In the removable bin of a robot vacuum a small water pump sits in a dry bay beside the dust room; this part covers the bay and holds one end of the dust lid's hinge. From the bin's middle, front face and rim, the bay spans x 76.4 to 108.1 and y 2.5 to 38, and the bin's side is at x 110.6. Pilot holes of 1.7 mm lie at (89, 4.2) and (101, 36.2). The lid ends at x 75, and its 2.8 mm pin runs on to x 78.5, with its axis at y 2.8 and 1.6 mm above the rim. A fixed tank cover begins at y 38.8. The robot's shell passes 4.5 mm above the rim, with a rib at x 104 to 105.6 only 2.3 mm above it. Pump, hoses and lid must stay replaceable; 100,000 a year.

Because the pump must come out again, the cover is screwed on rather than welded. It is a flat ABS moulding 2 mm thick, from x 75.3 to the bin's side and back to y 38.6. It leaves 0.2 to 0.3 mm to the lid and the tank cover, and 0.3 mm under the shell's rib. Two 2.4 mm holes take the screws.

At the front inner corner a lug rises to 4.1 mm above the rim, just under the shell. A slot 3.1 mm wide, open below, drops over the lid's pin and leaves 0.15 mm round it. Fitting the cover thus closes the bearing, and two screws release the lid and open the way to the pump.

The slot is open downward, so the mould's core can rise into it from the parting at the underside, and no slide is needed.

The part in CadQuery (millimetres):

```python
"""Pump cover, drawn where it sits in the robot: the bin's middle is at x = 0, its front face at y = 57 and its rim at z = 59."""

import cadquery as cq

SMALL_CLEAR = 2.4
BAY_TOP = 63.5
BIN_Y = 57
BIN_X = 110.6
BIN_TOP = 59
DUST_X = 74
BIN_HINGE_Y = BIN_Y + 2.8
BIN_HINGE_Z = 60.6
LID_EDGE, LID_PIN = DUST_X + 1.3, 3.5
PARTITION = (95, 97.4)
PUMP_COVER_SCREWS = [(89, 61.2), (101, 93.2)]


def block(x0, x1, y0, y1, z0, z1):
    return cq.Workplane("XY", origin=(x0, y0, z0)).box(x1 - x0, y1 - y0, z1 - z0, centered=False)


# The steel that forms the seat of a lid's pin.
lug_core = block(LID_EDGE, LID_EDGE + LID_PIN, BIN_HINGE_Y - 1.55, BIN_HINGE_Y + 1.55, BIN_TOP, BIN_HINGE_Z + 1.55)

# Closes over one of the lid's pins.
lid_lug = block(LID_EDGE, LID_EDGE + LID_PIN + 2, BIN_Y, BIN_HINGE_Y + 3.4, BIN_TOP + 2, BAY_TOP - 0.4)

screw_holes = (
    cq.Workplane("XY", origin=(0, 0, BIN_TOP))
    .pushPoints(PUMP_COVER_SCREWS)
    .circle(SMALL_CLEAR / 2)
    .extrude(2)
)

cover = (
    block(LID_EDGE, BIN_X, BIN_Y, PARTITION[0] + 0.6, BIN_TOP, BIN_TOP + 2)
    .cut(screw_holes)
    .union(lid_lug)
    .cut(lug_core)
)

result = cover
```
